Design the cover that backs the top contact spring of an outdoor fuse cutout and keeps rain and ice off it.

Datum: the stack bolt's axis (3/8 inch) at the insulator's mounting face, x toward the fuse, z up. Below you lies a support bar, 39.5 mm wide with its top at z = 5, and on that a contact strip up to z = 6.5. You sit on the strip under a 17.3 mm washer, and must stay in line with the bar.

The strip widens to 40 mm from x = 69, well below. A coil spring, 29 mm outside and 24 mm inside, stands on it at x = 103. Its upper end is at z = 2.5 and pushes up with 125 N at most.

Behind, the strip's tail stands upright with its front face at x = −27. It is 30 mm wide and reaches z = 53. A terminal bolt, 3/8 inch with a 9.8 mm square neck, passes through it at z = 38; back it up there. We build 100,000 a year.

The spring pushes up 103 mm from the only bolt that holds the hood down, so bending decides the shape: 125 N × 103 mm = 12.9 Nm. A flat plate 45 mm wide and 2.5 mm thick would see about 360 MPa beside the bolt hole, well over the yield of S235. Skirts down to z = −7 turn the plate into a channel and bring that to about 35 MPa. They also straddle the bar with roughly half a millimetre a side, which keeps the hood in line.

At this volume it is a pressing, galvanised after its cut edges are broken. The skirts join the crown with a 5 mm inside radius.

The washer sits in a sunk flat, so the crown around it can stand higher. A dimple 3 mm deep reaches into the spring's bore and centres it. At the back, an upright tab 30 mm wide lies against the contact's tail, with a 10.5 mm square hole for the terminal bolt's neck.

CAD program (CadQuery, mm):

```python
"""Hood."""

import cadquery as cq

BOLT_X = 57
BOLT_HOLE = 10.5
TUBE_X = 160
REACH = TUBE_X - BOLT_X
BAR_T = 5
ARM_T = 1.5
ARM_R = 5
ARM_W = 40
CORNER_R = 3
TAIL_X, TAIL_W, TAIL_TOP, TERMINAL_Z = -27, 30, 53, 38
HOOD_T, HOOD_R, HOOD_RIM = 2.5, 5, -7
HOOD_Z, HOOD_CROWN, HOOD_SEAT = BAR_T + ARM_T, 9, 2.5
HOOD_ROWS = [(-19, 20, HOOD_Z), (-7, 20, HOOD_CROWN), (31, 20, HOOD_CROWN),
             (86, 21.5, HOOD_SEAT), (131, 22.5, HOOD_SEAT)]  # x, half width and height inside
DIMPLE_R, DIMPLE_H = 20, 3


def outline(*corners):
    points = [c[:2] for c in corners]
    sketch = cq.Sketch().polygon(points + points[:1])
    for x, y, radius in (c for c in corners if len(c) > 2):
        sketch = sketch.reset().vertices(cq.selectors.NearestToPointSelector((x, y, 0))).fillet(radius)
    return sketch.reset()


def square_hole(x, z):
    """For the neck of the terminal bolt."""
    return cq.Workplane(origin=(x, 0, z)).box(BOLT_HOLE, BOLT_HOLE, BOLT_HOLE)


def hood_form(t):
    """All that lies under the hood's inner face (t = 0) or its outer face (t = HOOD_T)."""
    floor, back = HOOD_RIM - 5, HOOD_ROWS[0][0]
    sections = []
    for x, half, z in HOOD_ROWS:
        y = half + t
        section = outline((-y - 1, floor), (y + 1, floor), (y, z + t, HOOD_R + t), (-y, z + t, HOOD_R + t))
        sections.append(section.moved(cq.Location((0, 0, x))))
    form = cq.Workplane("YZ").placeSketch(*sections).loft(ruled=True)
    # Sunk seat of the stack bolt
    seat = (
        cq.Workplane(origin=(-10, 0, HOOD_Z + t))
        .placeSketch(cq.Sketch().rect(62 - t / 2, 21 - t / 2).vertices().fillet(6 - t / 4).reset())
        .extrude(4, taper=-62)
    )
    # Boss that holds the spring
    boss = cq.Workplane("XZ", origin=(REACH, 0, HOOD_SEAT + DIMPLE_R - DIMPLE_H)).sphere(DIMPLE_R - t)
    # Upright tab that backs the contact's tail
    tab = (
        cq.Workplane("XZ")
        .placeSketch(outline((TAIL_X - 10, floor), (back, floor), (back, HOOD_Z + t),
                             (TAIL_X + t, HOOD_Z + t, ARM_R + 1 - t),
                             (TAIL_X + t, TAIL_TOP), (TAIL_X - 10, TAIL_TOP)))
        .extrude(TAIL_W / 2, both=True)
    )
    return form.cut(seat).cut(boss).union(tab)


back, front = HOOD_ROWS[0][0], HOOD_ROWS[-1][0]
side = (
    cq.Workplane("XZ")
    .placeSketch(outline((TAIL_X, 3), (back, 3), (back, HOOD_RIM, 6), (front, HOOD_RIM, 5),
                         (front, TAIL_TOP), (TAIL_X, TAIL_TOP)))
    .extrude(ARM_W, both=True)
)

result = (
    hood_form(HOOD_T)
    .cut(hood_form(0))
    .intersect(side)
    .edges("|X").edges(">Z").fillet(CORNER_R)
    .cut(cq.Workplane().circle(BOLT_HOLE / 2).extrude(HOOD_CROWN + 2 * HOOD_T))
    .cut(square_hole(TAIL_X, TERMINAL_Z))
)
```
